Eighteen of these blocks stand side by side, at a pitch of 10 mm, on a bracket at the top of a circuit breaker. Each takes two control wires of 0.5 to 1 mm², 220 V DC, up to 5 A, pushed in from the front.

Points are (forward of the bracket's face, above its lower edge). The wires enter at (64, 12.4) and (38.8, 21.1), sloping 25° down. Each meets a brass strip, 6.3 x 0.8, that follows this slope, levels off at (50.3, 3.8) or (25.1, 12.5) and runs back through the bracket. A folded spring, 6.3 wide, 11 long and 6 high, clamps the wire from above.

The bracket has a sprung catch over each block, 8 wide, whose bead lies 11.6 to 14 forward and reaches down to 26. An end plate closes the row with pegs 3.1 thick and 3.5 long at (9, 7.4) and (37, 7.4), which are welded into the last block. Height is limited to 36. Yearly need: 72,000.

Two live strips have to lie in a slice only 10 mm thick, and 72,000 slices a year call for injection moulding. PA6 V0 insulates and puts itself out if a bad joint overheats.

All rooms open to one flat side. Strips and springs are pushed in sideways, the mould needs no slides, and the back of the next block closes the opening. The beds are 6.5 deep for strips of 6.3, which leaves 3.5 mm to the neighbour.

The upper way stands 25 mm behind the lower one and 8.7 higher, so both mouths stay in reach from the front. A notch gives the upper mouth a face square to its wire.

On top, a ramp lifts the bracket's catch. Its bead then drops behind a shoulder 27 high, 1 mm above the bead's underside. The solid parts are mostly cored down to a wall of 1.8; 1.4 is left under the upper strip, and 1.2 under the front marker slot. Ribs left in the coring hold the strips down, and two 3 mm sockets take the end plate's pegs.

The part in build123d (millimetres):

```python
"""Terminal block. One slice with two push-in ways. Its open side lies on z = 0.

x = 0 is the bracket's face, and forward is -x; y is the height above the bracket's lower edge.
"""

from math import atan2, cos, degrees, dist, radians, sin
from build123d import *

def polar(radius, angle, about=(0, 0)):
    return (about[0] + radius * cos(radians(angle)), about[1] + radius * sin(radians(angle)))


def heading(a, b):
    return degrees(atan2(b[1] - a[1], b[0] - a[0]))


def swung(point, angle, about=(0, 0)):
    return polar(dist(about, point), heading(about, point) + angle, about)


def plus(a, b):
    return (a[0] + b[0], a[1] + b[1])


draft_angle = 0.5  # on all mouldings
shut_off_angle = 3  # where the halves of a mould slide shut on each other
slip = 0.2  # play of moulded and cut fits
block_pitch = 10
block_profile = ((0, 0), (0, 22.7), (-0.6, 22.7), (-7.7, 27), (-11, 27), (-11.5, 26.7), (-11.5, 25.8), (-15.3, 25.8), (-15.5, 29.3), (-20, 31.5, 6), (-62, 16.5), (-66, 8.2), (-66, 0))
block_notches = (((-50.4, 21.4), (-40.8, 16.8), (-36.4, 26.3)), ((-24.7, 30.6), (-18, 27), (-15, 27), (-15, 32), (-22, 32)))
marker_slots, wire_mouths, wire_slant = ((-44.4, 18.3), (-19.4, 27.6)), ((-64, 12.4), (-38.8, 21.1)), -25
block_pocket = 6.5
strip_thickness = 0.8
strip_start = (3, -2)
strip_knees = [plus(mouth, swung((16, strip_start[1]), wire_slant)) for mouth in wire_mouths]
block_wall = 1.8
block_pegs = ((-9, 7.4), (-37, 7.4))
block_peg_d = 3
end_peg = 3.5
low_strip, high_strip = [v for _, v in strip_knees]
block_cells = (((-64.2, block_wall), (-52, block_wall), (-64.2, 7.4)),
               ((-48.5, low_strip), (-2.2, low_strip), (-2.2, 10.6), (-26, 10.6), (-38, 16.2), (-41, 15), (-52, 18), (-56, 16), (-46, 11.3)),
               ((-23.3, high_strip), (-2.2, high_strip), (-2.2, 21.5), (-7, 24.2), (-18, 24.2), (-26, 27.3), (-31, 24.7), (-20.8, 20)))  # coring
block_ribs = [*[(u, 6, low_strip, 11) for u, _ in block_pegs], (-23, 1.5, low_strip, 11), (-11.5, 1.5, high_strip, 25)]  # place, width, bottom, top
clamp_chamber = ((0.5, -1.3), (2.9, -1.3), (2.9, -2.5), (14, -2.5), (14, 4.55), (2.9, 4.55), (2.9, 1.4), (0.5, 1.4))  # from its mouth
wire_entry, strip_exit = (-0.6, 1.5, -1.7, 1.8), (2, 1.8)  # their flanks lean for the shut-offs
marker_slot, marker_depth, heel_slots = (3, 1.8), 3, ((6.6, 8.4), (10, 21))


def outline(*corners):
    """A polygon of corners (u, v), or (u, v, radius) where they are round."""
    points = [c[:2] for c in corners]
    if sum(a[0] * b[1] - a[1] * b[0] for a, b in zip(points, points[1:] + points[:1])) < 0:
        points.reverse()
    with BuildSketch() as shape:
        Polygon(*points, align=None)
        for u, v, radius in (c for c in corners if len(c) == 3):
            fillet(shape.vertices().sort_by_distance((u, v, 0))[0], radius)
    return shape.sketch


def panel(u0, u1, v0, v1, radius=0):
    return panes(abs(u1 - u0), abs(v1 - v0), ((u0 + u1) / 2, (v0 + v1) / 2), radius=radius)


def panes(width, length, *centres, radius=0):
    with BuildSketch() as shape:
        with Locations(*(centres or [(0, 0)])):
            if radius:
                RectangleRounded(width, length, radius)
            else:
                Rectangle(width, length)
    return shape.sketch


def columns(places, width, v0, v1, radius=0):
    """Rectangles of one width, from v0 to v1, about each of the places along u."""
    return panes(width, v1 - v0, *[(u, (v0 + v1) / 2) for u in places], radius=radius)


def discs(d, *centres):
    with BuildSketch() as shape:
        with Locations(*(centres or [(0, 0)])):
            Circle(d / 2)
    return shape.sketch


def band(thickness, radius, *points):
    """The edge view of a bent strip along its middle line; radius is the inside one."""
    ways = [heading(a, b) for a, b in zip(points, points[1:])]
    left, right = [], []
    for point, before, after in zip(points, ways[:1] + ways, ways + ways[-1:]):
        bend = (after - before + 180) % 360 - 180
        for edge, side in ((left, 1), (right, -1)):
            corner = polar(thickness / 2 / cos(radians(bend / 2)), before + bend / 2 + side * 90, point)
            edge.append((*corner, radius + thickness * (side * bend < 0)) if bend else corner)
    return outline(*right, *reversed(left))


def prism(sketch, plane, start, end):
    """The sketch on that plane, extruded from start to end along its normal: a solid for each of its faces."""
    return [Solid.extrude(face, plane.z_dir * (end - start)) for face in (plane.offset(start) * sketch).faces()]


def drafted(sketch, plane, start, end, angle=draft_angle):
    """The same, narrowing toward its end by the draft."""
    neutral = Plane(plane.offset(start).origin, z_dir=plane.z_dir * (end - start))
    return [solid.draft(solid.faces().filter_by(plane, reverse=True), neutral, angle) for solid in prism(sketch, plane, start, end)]


PLAN = Plane.XY
CUT = Mode.SUBTRACT


def strip_path(way, end):
    return (plus(wire_mouths[way], swung(strip_start, wire_slant)), strip_knees[way], (end, strip_knees[way][1]))


def block_rooms():
    """Mouths, clamp chambers and the strips' beds; coring, whose ribs hold the strips down; sockets for the end plate."""
    with BuildSketch() as ways:
        for way, mouth in enumerate(wire_mouths):
            add(band(strip_thickness + slip, 0.9, *strip_path(way, 0)))
            with Locations(Location(mouth, wire_slant)):
                add(outline(*clamp_chamber))
    with BuildSketch() as ends:
        add(panes(*strip_exit, (0, low_strip), (0, high_strip)))
        with Locations(*[Location(mouth, wire_slant) for mouth in wire_mouths]):
            add(panel(*wire_entry))
    with BuildSketch() as coring:
        for cell in block_cells:
            add(outline(*cell))
        for u, width, bottom, top in block_ribs:
            add(columns([u], width, bottom - 1, top), mode=CUT)
    return (drafted(ways.sketch, PLAN, 0, block_pocket) + drafted(ends.sketch, PLAN, 0, block_pocket, shut_off_angle) + drafted(coring.sketch, PLAN, 0, block_pitch - block_wall)
            + prism(discs(block_peg_d, *block_pegs), PLAN, 0, end_peg) + drafted(discs(block_peg_d, *block_pegs), PLAN, end_peg, block_pitch - block_wall, 1))


with BuildPart() as block:
    add(drafted(outline(*block_profile), PLAN, 0, block_pitch))
    for notch in block_notches:
        add(drafted(outline(*notch), PLAN, block_pitch, 1.5), mode=CUT)
    with BuildSketch(PLAN.offset(block_pitch)):
        with Locations(*marker_slots):
            Rectangle(*marker_slot, rotation=wire_slant)
        for ends in heel_slots:
            add(panel(block_profile[2][0], 0, *ends))
    extrude(amount=-marker_depth, mode=CUT)
    add(block_rooms(), mode=CUT)

result = block.part
```
